A linear motor's steel core, 161 mm long, 40 wide and 31.8 high, carries six coils slipped on straight teeth; they measure 55 across, lie from 2 to 22.5 above the tooth faces, and have thermistors on top up to 24.1. Their leads lie on the end turns. Aramid paper keeps the coils off the iron: liners 0.25 thick and 41 long in the slots, which are 23 deep, and pieces 0.75 thick and 24 high on both ends of each wound tooth. The coils must be locked in place, insulated for a 230 V drive, and able to pass an estimated 26 W of heat to the core, at winding temperatures up to 120 °C. Nothing may project below the tooth faces, which clear the magnet track by 0.6, nor beyond the guide blocks, 60 apart, or the ends of the 166 mm plate above; two slots in the core, from 26.4 up, must stay dry for tapped bars, and 600 motors are built a year.

Loose coils on straight teeth need something that fills every gap, holds them and conducts better than air. Epoxy cast under vacuum does all three, since the vacuum removes the air between wire and iron.

The wired core stands teeth down in an open mould, so the resin ends level with the tooth faces. Left loose, the coils would slide down to the mould's floor and end with only their enamel towards the magnet track. Each therefore rests on two 2 mm pads of cured epoxy, one under each end turn; the pads stay in, and the coils are covered by 2 mm there. The mould's rim sets the level at 26.2: 0.2 below the dry slots and 2.1 above the thermistors. Liquid epoxy creeps a millimetre or more up steel, so the 0.2 alone won't keep the slots dry: a strip of silicone rubber plugs each one until the resin has cured.

The width is 59. That leaves 0.5 mm to each guide block and (59 − 55) / 2 = 2 mm of resin outside the coils. The length is 165, which puts 2 mm over each end of the core and still stays 0.5 behind the plate's ends. The upright corners have 3 mm radii.

CAD program (FreeCAD, mm):

```python
"""Potting."""

import FreeCAD as App
import Part
from FreeCAD import Vector


def grid(xs, ys, zs):
    return [(x, y, z) for x in xs for y in ys for z in zs]


def row(count, pitch):
    return [(i - (count - 1) / 2) * pitch for i in range(count)]


FLOOR_Z = 10
LEDGE_Z = 24
GUIDE_H = 28
POLE = 15
MAGNET_T = 4
AIR_GAP = 0.8
TRACK_T = 5.4
SLOTS, TOOTH, STACK, SLOT_DEEP = 12, 5, 40, 23
SLOT_PITCH = POLE * 10 / SLOTS
END_TOOTH = 8
CORE_L = SLOTS * SLOT_PITCH - TOOTH + 2 * END_TOOTH
CORE_Z, PLATE_Z = FLOOR_Z + TRACK_T + MAGNET_T + AIR_GAP, LEDGE_Z + GUIDE_H
CORE_H = PLATE_Z - CORE_Z
LINER_T, LINER_L = 0.25, STACK + 1
COIL_XS, COIL_BUILD, COIL_H, COIL_LIFT = row(6, 2 * SLOT_PITCH), 6.5, 20.5, 2
EYE_W, EYE_L, EYE_R = TOOTH + 2 * LINER_T + 0.3, STACK + 2, 0.8
INSULATOR_T, INSULATOR_H = 0.75, SLOT_DEEP + 1  # paper on both ends of each wound tooth keeps the end turns off the iron
INSULATORS_AT = grid(COIL_XS, row(2, STACK + INSULATOR_T), [0])
COIL_TOP = CORE_Z + COIL_LIFT + COIL_H
LANE_YS = (22.5, 24.5, 26.5)
THERMISTOR, THERMISTORS_AT = (6, 3, 1.6), grid(COIL_XS[3:], LANE_YS[:1], [COIL_TOP])  # one on each phase
BAR_LIP = 1
BAR_SLOT_H = 4.4
POT_L, POT_W, POT_H = CORE_L + 4, 59, CORE_H - BAR_LIP - BAR_SLOT_H - 0.2  # the resin stays below the bars' T-slots


def make_end_insulator():
    return make_slab(TOOTH, INSULATOR_T, INSULATOR_H)


def make_coil_room():
    return make_rounded_slab(EYE_W + 2 * COIL_BUILD, EYE_L + 2 * COIL_BUILD, COIL_H, EYE_R + COIL_BUILD)


def make_slab(length, width, height):
    return Part.makeBox(length, width, height, Vector(-length / 2, -width / 2, 0))


def make_rounded_slab(length, width, height, radius):
    slab = make_slab(length, width, height)
    uprights = [e for e in slab.Edges if e.BoundBox.ZLength > height / 2]
    return slab.makeFillet(radius, uprights)


coil_room, insulator = make_coil_room(), make_end_insulator()
thermistor = make_slab(*THERMISTOR)

# the films that the vacuum draws into slots, eyes and bevels, and the room of the leads, are left out
resin = make_rounded_slab(POT_L, POT_W, POT_H, 3)
resin = resin.cut(make_slab(CORE_L, STACK, POT_H))
resin = resin.cut([coil_room.translated(Vector(*at)) for at in grid(COIL_XS, [0], [COIL_LIFT])])
resin = resin.cut(make_slab(CORE_L - 2 * END_TOOTH, LINER_L, SLOT_DEEP))
resin = resin.cut([insulator.translated(Vector(*at)) for at in INSULATORS_AT])
resin = resin.cut([thermistor.translated(Vector(x, y, z - CORE_Z)) for x, y, z in THERMISTORS_AT])

result = resin.removeSplitter()
Part.show(result)
```
